- Holds the fixed end of a levelling rod on a robot's turret.
- Datum: outer face of a 20 mm steel upright, with a bore 20 mm wide and 5 mm deep, chamfered 0.5 mm at its mouth, and an M6 thread behind it.
- Rod eye: bearing 6001 (12 x 28 x 8 mm) from 40 to 48 mm above the face. The eye itself is 36 mm across and begins at 37 mm; a retaining ring in its mouth leaves 23.6 mm free.
- On the bearing's outer side lies a separate steel washer, 16 mm wide and 4 mm thick, countersunk for an M6 screw.
- Push and pull: 1.15 kN in hard running, 2.1 kN when the arm hits a stop.
- The rod swings through 105°.
- Dry, indoor air.
- We need 50 a year.

The rod pulls 44 mm out from the upright, so this is a short cantilever: 51 Nm in hard running, 92 Nm at a stop. It is turned from C45, with a 6.5 mm bore for one long countersunk M6 screw of class 10.9.

The body is 30 mm thick up to 36 mm, just short of the rod's eye. There it steps down to 16 mm, passes the retaining ring, and carries the bearing's inner ring. The 12 mm journal sees the most bending, at 2,100 x 4 / 155 = 54 MPa. The 16 mm neck is the most stressed section, as the screw's 9.5 kN squeezes it too: 2,100 x 8 / 391 + 9,500 / 168 = 100 MPa, about a third of the yield of normalised C45.

With 9.5 kN in the screw, the foot stays fully closed up to 9,500 x (30² + 21²) / (8 x 30) = 53 Nm, just enough for hard running. At a stop it opens on one side, but tips only at 9.5 kN x 15 mm = 142 Nm. Pilot and journal are each 0.2 mm short, so the foot seats and the bearing is clamped.

The part in build123d (millimetres):

```python
"""Anchor pin."""

import math
from build123d import *

SLIP = 0.04  # half of it comes off the pilot's diameter
PRESS = 0.01  # goes on a bearing's journal
LEAD = 0.5  # lead-in chamfer
RED_L = 79
RED_OUT_SEAT = 3
TURRET_T = 20
ARM_X = -10
OUTPUT_X = ARM_X + RED_L - RED_OUT_SEAT  # inner face of the upright
HUB_L = 20
FORE_T = 35
FORE_H = HUB_L + FORE_T
FORE_X = OUTPUT_X + FORE_H  # outer face of the robot's forearm
EYE_BEARING = (12, 28, 8)
PIN_PILOT = 5
PIN_COLLAR_D = 16
PIN_COLLAR = 4
PINCH = 0.2
CRANK_T = 16
CRANK_X = FORE_X + 33  # outer face of the crank at the rod's other end
ANCHOR_D, ANCHOR_PILOT_D = 30, 20
LOWER_ROD_X = CRANK_X - CRANK_T - PIN_COLLAR  # outer face of its bearings
ANCHOR_L = LOWER_ROD_X - EYE_BEARING[2] - OUTPUT_X - TURRET_T


def turned(points):
    """Revolves an outline of (diameter, z) or (diameter, z, chamfer) about z."""
    with BuildSketch(Plane.XZ) as section:
        Polygon(*[(d / 2, z) for d, z in broken(points)], align=None)
    revolve(section.sketch, Axis.Z)


def broken(points):
    """The outline with its chamfers worked in."""
    out = []
    for before, here, after in zip([points[-1], *points], points, [*points[1:], points[0]]):
        for other in (before, after) if len(here) == 3 else (None,):
            share = here[2] / math.hypot((other[0] - here[0]) / 2, other[1] - here[1]) if other else 0
            out.append(tuple(here[k] + share * (other[k] - here[k]) if other else here[k] for k in (0, 1)))
    return out


def pin_section(m, pilot_d, pilot_l, collars, journal_d, width):
    """A hollow pin round a screw: pilot below z = 0, collars (diameter, top) above, then a journal just shorter than its bearings."""
    points, z = [(m + 0.5, PINCH - pilot_l), (pilot_d - SLIP / 2, PINCH - pilot_l, LEAD), (pilot_d - SLIP / 2, 0)], 0
    for d, end in collars:
        points += [(d, z), (d, end)]
        z = end
    return points + [(journal_d + PRESS, z), (journal_d + PRESS, z + width - PINCH, LEAD), (m + 0.5, z + width - PINCH)]


ANCHOR_SECTION = pin_section(6, ANCHOR_PILOT_D, PIN_PILOT, [(ANCHOR_D, ANCHOR_L - PIN_COLLAR), (PIN_COLLAR_D, ANCHOR_L)], EYE_BEARING[0], EYE_BEARING[2])

with BuildPart() as p:
    turned(ANCHOR_SECTION)

result = p.part
```
